Between the crank and the lever of a robot's deck lift runs one link with 166.3 mm between its centres, which pushes with up to 9.7 kN while both ends swing slowly. At each end it turns on a hardened ring, 25 mm across and 20.5 long, in a dry-running bush of 25 x 28 x 20 mm. A collar and a washer keep the link on each ring; the collar stands back 1 mm from the ring's end, so they are 21.5 mm apart. The lever's hub stands in the link's plane and comes within 18 mm of its centre line when the deck is raised. The place is dry and hard to reach for greasing. Two hundred links are needed a year.

Slow swinging under a high load, with no grease, settles on the two bushes: 9,700 / (25 x 20) = 19 MPa, which such bushes bear easily. Their length sets the plate at 20 mm, leaving 1.5 mm of end play between collar and washer. Plate of this size may come 21 mm thick (EN 10029 class A), and half a millimetre is left even then.

The rest is a flat bar, so I cut it from S355 plate by laser and ream both 28 mm eyes in one jig, which holds the centre distance. The eyes have a radius of 19, or 5 mm of wall round the bush. Between them the bar narrows to 24 mm and passes the lever's hub with 6 mm to spare. That waist carries 9,700 / 480 = 20 MPa, and at this length buckling is far off. Fillets of 12 join it to the eyes, and a chamfer at one mouth of each bore leads the bush in.

The part in CadQuery (millimetres):

```python
"""Push link."""

import cadquery as cq

LEAD = 0.5  # lead-in chamfers
PUSH_LINK = 166.3
LINK_WAIST = 12
PUSH_BUSH = (25, 28, 20, 0)
PUSH_EYE = 19

length = PUSH_LINK
eye = PUSH_EYE
bushing = PUSH_BUSH
ends = [(0, 0), (length, 0)]

eyes = cq.Workplane("XY").pushPoints(ends).circle(eye).extrude(bushing[2])

bar = (
    cq.Workplane("XY")
    .center(length / 2, 0)
    .rect(length, 2 * LINK_WAIST)
    .extrude(bushing[2])
    .union(eyes)
    .edges("|Z")
    .filter(lambda e: abs(abs(e.Center().y) - LINK_WAIST) < 0.01)
    .fillet(12)
)

result = (
    bar.faces(">Z")
    .workplane(origin=(0, 0, 0))
    .pushPoints(ends)
    .cskHole(bushing[1], bushing[1] + 2 * LEAD, 90)
)
```
